Please design the hub through which a suspension arm turns on its pin. The arm is a 15 mm steel plate with a 36 mm hole; use its inner face as datum, outward positive.

Two flanged bushes go into the hub, one from each end: bore 20, outside 23, 21.5 long over all, with flanges of 30 x 1.5. The frame's lugs have their faces at -2 and +62, and each flange needs half a millimetre of play. A fixed channel passes 40 below the pin's axis.

The load is up to 5 kN, upward from the arm, and acts about 10 from the datum, since the caster runs inboard. The hub rocks by 2 degrees, in dust, without lubrication. It becomes part of the arm for good. Quantity: 400 a year.

Between the lugs there are 64 mm. Two flanges of 1.5 and two gaps of 0.5 leave 60 for the hub, and I use all of it, so that the bushes sit as far apart as they can.

The load falls on the inner bush, whose 20 mm in the hub give 5,000 / (20 x 20) = 12.5 MPa on the pin, modest for a slow plain bearing.

It is a round part, so it is turned from S355 bar, which welds well to the arm. A neck of 35.9 fills the plate's hole over its full 15 mm. The 40 mm body behind it makes a shoulder that squares the hub to the plate before welding. Its wall is 8.5 thick. Welding shrinks and bends a bore, so the 23 mm seat is reamed through in one pass afterwards, which also keeps both bushes in line. Small chamfers at its ends lead the bushes in.

The part in CadQuery (millimetres):

```python
"""Rocker boss."""

import cadquery as cq

ROCKER_T = 15
PIVOT_BUSH = (23, 21.5)
PIVOT_BOSS_D = 40
PIVOT_BOSS_L = 60
PIVOT_SPIGOT = 36


def turned(profile):
    """A body of revolution about z from (radius, z)."""
    return cq.Workplane("XZ").polyline(profile).close().revolve(360, (0, 0, 0), (0, 1, 0))


BOSS_NECK = PIVOT_SPIGOT / 2 - 0.05
PIVOT_BOSS = [(BOSS_NECK - 0.5, 0), (BOSS_NECK, 0.5), (BOSS_NECK, ROCKER_T), (PIVOT_BOSS_D / 2, ROCKER_T), (PIVOT_BOSS_D / 2, PIVOT_BOSS_L)]
PIVOT_BORE = [(PIVOT_BUSH[0] / 2 + 0.5, 0), (PIVOT_BUSH[0] / 2, 0.5), (PIVOT_BUSH[0] / 2, PIVOT_BOSS_L - 0.5), (PIVOT_BUSH[0] / 2 + 0.5, PIVOT_BOSS_L)]

boss = turned([*PIVOT_BOSS, *PIVOT_BORE[::-1]])  # reamed after welding

result = boss
```
